Each digit of a mechanical hand needs a limit to its swing at both ends. The moving bone is a 3 mm plate with a reamed 4 mm hole. Beyond it come a 3 mm gap and then the fixed bracket, another 3 mm plate, with an arc slot 4.4 mm wide. The pin sits in the bone, enters from its outer face and runs in the slot, where it meets up to 160 N sideways at the ends. Links sweep 0.8 mm behind the bracket, so nothing may stand out there. It must not work loose over 10,000 swings in damp and warm air. With five digits to a hand, fifteen pins are needed a year.

The pin is a cantilever. From the bone's inner face to the middle of its contact in the slot is about 4.3 mm, so 160 N gives 690 N mm, and a 3.95 mm shank sees 690 / 6.05 = 114 MPa. Stainless 303 carries that, resists the damp and turns well.

The pin measures 8.8 mm under its head. That takes it through the bone and the gap and 2.8 mm into the bracket, and it ends 0.2 mm short of the far face, clear of the links.

Only the first 3 mm under the head are knurled, to 4.02 mm, and grip the bone. The rest is 3.95 mm, so it slips through the reamed hole before the seat bites. A head 5 mm across and 0.6 mm thick sets the depth, and a 0.3 mm chamfer guides the tip.

The model, in build123d:

```python
"""Stop pin."""

from build123d import *

PLATE = 3
LEAD_IN = 0.3
PRESS = 0.02
RUN = 0.05
STOP_D = 4
STOP_PIN_L = 8.8
PIN_RIM = 0.5
PIN_HEAD_T = 0.6
UP, DOWN = (Align.CENTER, Align.CENTER, Align.MIN), (Align.CENTER, Align.CENTER, Align.MAX)
d = STOP_D
length = STOP_PIN_L

with BuildPart() as pin:
    Cylinder(d / 2 + PIN_RIM, PIN_HEAD_T, align=DOWN)
    Cylinder((d + PRESS) / 2, min(length, PLATE), align=UP)
    Cylinder((d - RUN) / 2, length, align=UP)
    chamfer(pin.edges().filter_by(GeomType.CIRCLE).sort_by(Axis.Z)[-1], LEAD_IN)

result = pin.part
```
